- Holds a small radio receiver on the tail plate of a drone.
- Receiver: up to 20 mm across the frame and 12 mm along it, with wires and aerial leaving at the front and rear. Thickness varies by make, so the user ties it down with a 2.5 mm cable tie.
- The plate is 2.5 mm thick and 45 mm wide here. Two 2.2 x 9.5 mm tapping screws come up through it, 37 mm apart across the frame.
- The deck is 35 mm above the plate. Below it, two 4 mm battery leads run lengthwise over the middle of the tray, their undersides 15 mm above the plate.
- The receiver weighs a few grams; expect vibration and hard landings.
- 500 a year.

Since receivers differ in thickness, the holder is an open tray and the cable tie does the clamping. The tray is sintered in PA12, which takes tapping screws directly and needs no tool at 500 a year.

The pocket is 21 x 13 mm inside 2 mm walls. At 20 x 12 mm it would be too tight: the largest receiver would have no play, sintering can take another 0.3 mm, and the 1 mm corner radii would foul a square-cornered board. The extra 1 mm each way leaves at least 0.7 mm of play after sintering, and the corners of a centred board clear the radii. Under its floor runs a channel, 3.2 mm wide and 1.5 mm high, for the tie. The floor is 1 mm thick above the channel. Gaps 7 mm wide in the front and rear walls let the tie come up over the receiver and the wires go out.

The screws set the height. They reach 7 mm above the plate, so the ears are 7.5 mm tall, with 1.7 mm pilot holes for the thread to cut into. The ears are 6 mm wide and end 1 mm inside the plate's edges.

The model, in CadQuery:

```python
"""Receiver holder. A tray for the radio receiver on the tail of the bottom plate; a cable tie runs under its floor and over the receiver"""

import cadquery as cq

LEAD_IN = 0.4
RECEIVER_ROOM = (21, 13)  # the largest receiver, 20 x 12, with 1 of play each way
RECEIVER_WALL = 2
RECEIVER_H = 7.5
RECEIVER_SCREW_X, RECEIVER_EAR_D, RECEIVER_PILOT = 18.5, 6, 1.7
TIE_W, TIE_T = 3.2, 1.5  # way for a 2.5 mm cable tie round the receiver


def pair(x, y):
    return [(x, y), (-x, y)]


width, length = RECEIVER_ROOM
UPRIGHT = (True, True, False)

ears = (
    cq.Workplane("XY")
    .slot2D(2 * RECEIVER_SCREW_X + RECEIVER_EAR_D, RECEIVER_EAR_D)
    .extrude(RECEIVER_H)
)
room = (
    cq.Workplane("XY", origin=(0, 0, TIE_T + RECEIVER_WALL / 2))
    .box(width, length, RECEIVER_H, centered=UPRIGHT)
    .edges("|Z")
    .fillet(1)
)
wire_ways = cq.Workplane("XY", origin=(0, 0, TIE_T + RECEIVER_WALL / 2)).box(
    width / 3, length + 2 * RECEIVER_WALL, RECEIVER_H, centered=UPRIGHT
)  # ways for its wires and aerial
tie_way = cq.Workplane("XY").box(TIE_W, length + 2 * RECEIVER_WALL, TIE_T, centered=UPRIGHT)

holder = (
    cq.Workplane("XY")
    .box(width + 2 * RECEIVER_WALL, length + 2 * RECEIVER_WALL, RECEIVER_H, centered=UPRIGHT)
    .edges("|Z")
    .fillet(3)
    .union(ears)
    .faces(">Z")
    .edges()
    .chamfer(LEAD_IN)
    .cut(room)
    .cut(wire_ways)
    .cut(tie_way)
    .faces(">Z")
    .workplane(origin=(0, 0, 0))
    .pushPoints(pair(RECEIVER_SCREW_X, 0))
    .hole(RECEIVER_PILOT)
)

result = holder
```
